The rotor of our 2.2 kW two-pole motor needs its conductor: bars through the steel core, joined at both ends. The field drives it at about 2,820 r/min, and a jam loads it with 25 N·m.

The core is 120 mm long and has 18 slots, skewed by 15° over its length. Each is 66 mm² in section, between radii of 23.1 and 36.7 mm, and sized for 40% of copper's conductivity. The rotor passes through a 75 mm stator bore.

Ahead of the core the shaft is 34.5 mm thick, behind it 31.8 mm. A governor plate turns with the rotor, its rear face 9.5 mm ahead of the core. It is a disc of 24.8 mm radius with two opposite arms, 22.6 mm wide, which reach 36 mm from the axis. A fixed bearing housing starts 23 mm behind the core.

The rotor is balanced in two planes with the governor fitted. We make 20,000 a year.

Bars and end rings have to join without contact resistance, so I cast them in one, straight into the stacked core. Gravity-cast A356 has the 40% conductivity that the slots are sized for. A jam puts only 25 N·m / 30 mm / 18 = 46 N on each bar.

With 18 bars and two poles, a ring carries 1 / (2 sin 10°) = 2.9 times the current of a bar. The rear ring is 18.9 x 12 mm, or 3.4 bar sections. The front one can be only 8 mm thick, which leaves 1.5 mm to the governor plate. That is only 2.3 bar sections, so its current is 2.9 / 2.3 = 1.26 times as dense as the bars', and it loses half as much power again as the rear ring. The rings' 36 mm bore clears the shaft, and their 73.8 mm outside passes the stator.

For balancing, the front ring has six pegs, 5 mm thick and 6 mm long, that take riveted washers. They stand outside the plate's disc, and none stands behind its arms. The rear ring has nine blades, 8 mm high, that can be cut. They end 3 mm short of the bearing housing.

The model, in CadQuery:

```python
"""Cage. X is the shaft's axis and runs to the rear; the core's front end is at x = 77, and the governor plate's arms point along Z."""

import math
import cadquery as cq

CORE_X = 77
CORE_L = 120
BARS, SKEW, FRONT_RING, REAR_RING, RING_R = 18, 15, 8, 12, (18, 36.9)  # sized for A356, as no pure aluminium is cast here
PEG_D, PEG_L, PEG_R, PEG_ANGLES = 5, 6, 31, (-45, 0, 45, 135, 180, 225)
CORE_X1 = CORE_X + CORE_L


def lean(depth, angle):
    return depth * math.tan(math.radians(angle))


def around(body, angle):
    """The body turned about the shaft's axis."""
    return body.rotate((0, 0, 0), (1, 0, 0), angle)


def skewed_bar():
    return (
        cq.Workplane("YZ", origin=(CORE_X, 0, 0))
        .moveTo(24.8, 1.8)
        .lineTo(33.4, 3.3)
        .threePointArc((36.7, 0), (33.4, -3.3))
        .lineTo(24.8, -1.8)
        .threePointArc((23.1, 0), (24.8, 1.8))
        .close()
        .twistExtrude(CORE_L, SKEW)
    )


def end_ring(x, t):
    """A ring from x to x + t, with its outer end drafted and rounded."""
    r0, r1 = RING_R
    slope = lean(abs(t), 2)
    return (
        cq.Workplane("XY")
        .polyline([(x, r0), (x + t, r0 + slope), (x + t, r1 - slope), (x, r1)])
        .close()
        .revolve(360, (0, 0, 0), (1, 0, 0))
        .faces(">X" if t > 0 else "<X")
        .edges()
        .fillet(1)
    )


def end_rings():
    """The cage's two rings. The rotor is balanced in two planes: by washers riveted on the front ring's pegs, and by cuts in the rear ring's blades."""
    r0, r1 = RING_R
    front = end_ring(CORE_X, -FRONT_RING)
    rear = end_ring(CORE_X1, REAR_RING)

    pin = cq.Workplane(
        obj=cq.Solid.makeCone(
            PEG_D / 2,
            PEG_D / 2 - lean(PEG_L, 3),
            PEG_L,
            cq.Vector(CORE_X - FRONT_RING, PEG_R, 0),
            cq.Vector(-1, 0, 0),
        )
    )
    for a in PEG_ANGLES:
        front = front.union(around(pin, a))

    blade = (
        cq.Workplane("YZ", origin=(CORE_X1 + REAR_RING, (r0 + r1) / 2, 0))
        .placeSketch(cq.Sketch().rect(r1 - r0 - 6, 4).vertices().fillet(1.2))
        .extrude(8, taper=3)
    )
    for k in range(9):
        rear = rear.union(around(blade, 40 * k))

    return front, rear


front, rear = end_rings()
bar = skewed_bar()
cage = front
for k in range(BARS):
    cage = cage.union(around(bar, 360 * k / BARS))

result = cage.union(rear)
```
